This is the body of a sweeping roller that throws dirt into a suction opening behind its middle. It turns at 1,200 rpm in a tunnel of 33 mm radius, driven from one end with 0.45 N m, or 1.2 N m for a moment when it jams.

Datum: the roller's axis, at mid-length, with z toward the idle end. Seen from that end the roller turns anticlockwise. A moulded cap is glued into each end. The caps' rims are 40 mm across and stand 287 mm apart. Their plugs are 19.9 mm across and 16 mm long, with a 1 mm radius at the root.

Bristles come as ready tufts that are stapled into 5 mm holes. They need 6.5 mm of depth and stand 10 mm above the surface; the finished brush is 60 mm across and bites 2 mm into the floor. Dirt from both ends has to move toward the middle, and the brush should touch the floor evenly, without thumping. It meets grit and damp shoes' dirt. Yearly need: 2,000.

The caps fix the outside at 40 mm and the bore at 20 mm, so thick-walled PVC tube suits. At 2,000 a year sawing and drilling it needs no mould, and PVC holds staples, takes glue and doesn't mind damp.

The 10 mm wall gives the tufts their 6.5 mm and leaves 3.5 mm over the bore, so no staple reaches the plugs. Both bores are countersunk by 1.2 mm to clear the radius at the plugs' roots. Without that the caps wouldn't seat.

The 94 tufts stand in four rows at 12 mm pitch, with 24 and 23 in turn and the rows staggered. Each row twists by 60° from the middle to either end, which makes a V that carries dirt inward and keeps some bristles on the floor at all times. With 2 mm of bite a tuft stays down for 2 × acos(28/30) = 42° of a turn, and the widest gap between rows is 35°.

The V works one way round only: the rows' ends must touch down before their middle. Turned end for end, the core would carry dirt outward, and its two ends look alike. So mark the end at -z before the caps go in, and glue the driven cap there.

A jam loads the glued plug at the driven end with 1,200 / (1,000 mm² × 10 mm) = 0.12 MPa.

CAD program (FreeCAD, mm):

```python
"""Roller core."""

import FreeCAD as App
import Part
from FreeCAD import Vector

CORE_D = 40
CORE_WALL = 10
CORE_L = 287
TUFT_ROWS = 4
TUFT_PITCH = 12
TUFT_TWIST = 60
TUFT_PHASE = 60
TUFT_D = 5
TUFT_DEEP = 6.5
LEFT = Vector(1, 0, 0)


def seat(at, way):
    return App.Placement(at, App.Rotation(Vector(0, 0, 1), way))


def holes(body, places, d, depth=12):
    """Round holes at seats, reaching depth to both sides."""
    pin = Part.makeCylinder(d / 2, 2 * depth, Vector(0, 0, -depth))
    return body.cut([pin.transformed(place.toMatrix()) for place in places])


TUFT_REACH = 11.5 * TUFT_PITCH
TUFTS = []
# staggered rows in a V, which sweeps dirt toward the middle
for row in range(TUFT_ROWS):
    for k in range(24 - row % 2):
        z = (k + row % 2 / 2) * TUFT_PITCH - TUFT_REACH
        angle = TUFT_PHASE + row * 360 / TUFT_ROWS + TUFT_TWIST * abs(z) / TUFT_REACH
        turn = App.Placement(Vector(0, 0, 0), App.Rotation(Vector(0, 0, 1), angle))
        TUFTS.append(turn * seat(Vector(CORE_D / 2, 0, z), LEFT))
CORE_CHAMFER = 1.2

r, bore, half = CORE_D / 2, CORE_D / 2 - CORE_WALL, CORE_L / 2
core = Part.makeCylinder(r, CORE_L, Vector(0, 0, -half))
core = core.cut(Part.makeCylinder(bore, CORE_L + 2, Vector(0, 0, -half - 1)))
bore_edges = [e for e in core.Edges
              if isinstance(e.Curve, Part.Circle) and abs(e.Curve.Radius - bore) < 0.01]
core = core.makeChamfer(CORE_CHAMFER, bore_edges)
core = holes(core, TUFTS, TUFT_D, TUFT_DEEP)

result = core
Part.show(result)
```
